- This part ties the top of the first tail servo's case to the rear cover of a robot fish's hull. A second support holds the case's underside.
- Datum: the servo's upright output axis; x aft, z up.
- Hull cover: flat face at x = -52, with M4 threads at y = ±19.5, z = 27.
- Case: 29 mm wide, front at x = -43.5. Its flat top pad at z = 37.5 runs back to x = -28. It has M3 threads at (-39, ±9.5) and 3 mm dowels, 3 mm proud, at (-32.5, ±10.5).
- A swinging arm needs a radius of 21 mm about the axis, above the pad's height.
- Load: 3.2 N m about the axis when the tail is held and the servo stalls. This part takes all of it.
- The cover's screws must be reachable with the case in place.
- Flooded, fresh water. 100 a year.

Two flat faces at right angles, one on the cover and one on the pad, call for a bent angle. I cut it by laser from 3.04 mm 5052-H32, which bends without cracking at a 3.1 mm inside radius, and anodise it against the water.

The level leg is 28 mm wide and ends with the pad at x = -28, 7 mm clear of the swinging arm. Two reamed 3.02 mm holes fit the dowels, which take the stall torque at 3.2 / 0.021 = 152 N each. The 3.4 mm screw holes only clamp.

The upright leg drops between cover and case. It widens to 50 mm, so that the M4 screws stand at ±19.5 mm, beside the 29 mm case, where a driver reaches them. There the torque pulls with 3.2 / 0.039 = 82 N on a screw. The 4.5 mm holes let the bracket settle to the pad's height before it is tightened.

The part in CadQuery (millimetres):

```python
"""Root bracket."""

import math

import cadquery as cq

SIDES = (-1, 1)
COVER_X = 284
ROOT_W, ROOT_WEB, ROOT_SCREW_Y, ROOT_SCREW_IN = 50, 20, 19.5, 10.5  # the brackets' screws lie beside the first module, that far from its pads
JOINTS = [(336, 35, 50, 16.5, 0.18), (400, 35, 46.5, 18.5, 0.22), (476, 35, 37, 11.5, 0.2), (540, 30, 26.5, 3.5, 0.08)]
AXES = [j[0] for j in JOINTS]
PAD_TOP = 37.5
CAP_PAD_END = -28
PAD_X = -39
PAD_Y = 9.5
DOWEL_D = 3
DOWEL_X = -32.5
DOWEL_Y = 10.5
DOWEL_SLIP = DOWEL_D + 0.02
ARM_T = 3.04
ARM_BEND = 3.1
ARM_END_W = 28

ROOT_SCREWS = [(s * ROOT_SCREW_Y, PAD_TOP - ROOT_SCREW_IN) for s in SIDES]
PAD_SCREWS = [(PAD_X, s * PAD_Y) for s in SIDES]
PAD_DOWELS = [(DOWEL_X, s * DOWEL_Y) for s in SIDES]


def root_web(x):
    """The upright part of a root bracket, drawn in (y, z) from the end of its bend."""
    top, neck, foot = PAD_TOP - ARM_BEND, PAD_TOP - (ARM_BEND + ARM_T), PAD_TOP - ROOT_WEB
    half = [(ARM_END_W / 2, top), (ARM_END_W / 2, neck), (ROOT_W / 2, neck), (ROOT_W / 2, foot)]
    return (
        cq.Workplane("YZ", origin=(x, 0, 0))
        .polyline(half + [(-y, z) for y, z in half[::-1]])
        .close()
        .extrude(ARM_T)
        .edges("|X")
        .filter(lambda e: abs(e.Center().z - top) > 0.01)
        .fillet(2)
    )


def level_arm(x):
    """The level part on the pad and its quarter turn, seen from the side."""
    flat_x = x + ARM_T + ARM_BEND
    bend_z = PAD_TOP - ARM_BEND
    outer = ARM_BEND + ARM_T
    c = math.sqrt(0.5)
    return (
        cq.Workplane("XZ")
        .moveTo(CAP_PAD_END, PAD_TOP)
        .lineTo(CAP_PAD_END, PAD_TOP + ARM_T)
        .lineTo(flat_x, PAD_TOP + ARM_T)
        .threePointArc((flat_x - outer * c, bend_z + outer * c), (x, bend_z))
        .lineTo(x + ARM_T, bend_z)
        .threePointArc((flat_x - ARM_BEND * c, bend_z + ARM_BEND * c), (flat_x, PAD_TOP))
        .close()
        .extrude(ARM_END_W / 2, both=True)
    )


x = COVER_X - AXES[0]
web_face = cq.Workplane("YZ", origin=(x + ARM_T, 0, 0))
pad_face = cq.Workplane("XY", origin=(0, 0, PAD_TOP + ARM_T))

bracket = (
    level_arm(x)
    .union(root_web(x))
    .copyWorkplane(web_face)
    .pushPoints(ROOT_SCREWS)
    .hole(2 * 2.25, ARM_T)
    .copyWorkplane(pad_face)
    .pushPoints(PAD_SCREWS)
    .hole(3.4, ARM_T)
    .copyWorkplane(pad_face)
    .pushPoints(PAD_DOWELS)
    .hole(DOWEL_SLIP, ARM_T)
)

result = bracket
```
